A fixed cover plate inside a machine's guard has to stand parallel to a side plate, with 5.27 mm between their facing surfaces. Two of these parts set that distance, each around an M3 screw that pulls the two plates together. One of the screws runs 5 mm from the edge of a solid ear, which limits the outside. The cover carries no working force, only its own weight and a push from a finger. Some oil reaches the place, and it is indoors. The yearly quantity is 2,000.

A plain sleeve meets this: the screw passes through it and clamps it between the plates. It is turned from free-cutting steel 11SMnPb30, drilled and parted off in one run, then faced to length, because the length is the only size that matters to the cover's position. Blackening is enough in an oily place indoors.

The length is 5.27 mm. The 3.4 mm hole lets an M3 screw pass freely. The outside is 7 mm, which leaves 1.5 mm to the ear and a wall of 1.8 mm. That gives 29 mm² of end face, ample for the pull of an M3 screw.

The part in FreeCAD (millimetres):

```python
"""Spacer."""

import FreeCAD as App
import Part
from FreeCAD import Vector

CLEAR = {2.5: 2.9, 3: 3.4, 4: 4.5, 6: 6.6}
SPACER_M = 3
WASHER_T = 1.6  # ISO 7089 M8 and ISO 7092 M6
LINK_GAP = 6.1
SIDE_T = 3
SIDE_IN = LINK_GAP / 2
SIDE_OUT = SIDE_IN + SIDE_T
CHEEK_IN = SIDE_OUT + WASHER_T
ARM_COVER_T, SPACER_D = 4.76, 7  # the cover is stock sheet
SPACER_L = CHEEK_IN - ARM_COVER_T / 2

body = Part.makeCylinder(SPACER_D / 2, SPACER_L)
hole = Part.makeCylinder(CLEAR[SPACER_M] / 2, SPACER_L + 2, Vector(0, 0, -1))

result = body.cut(hole)
Part.show(result)
```
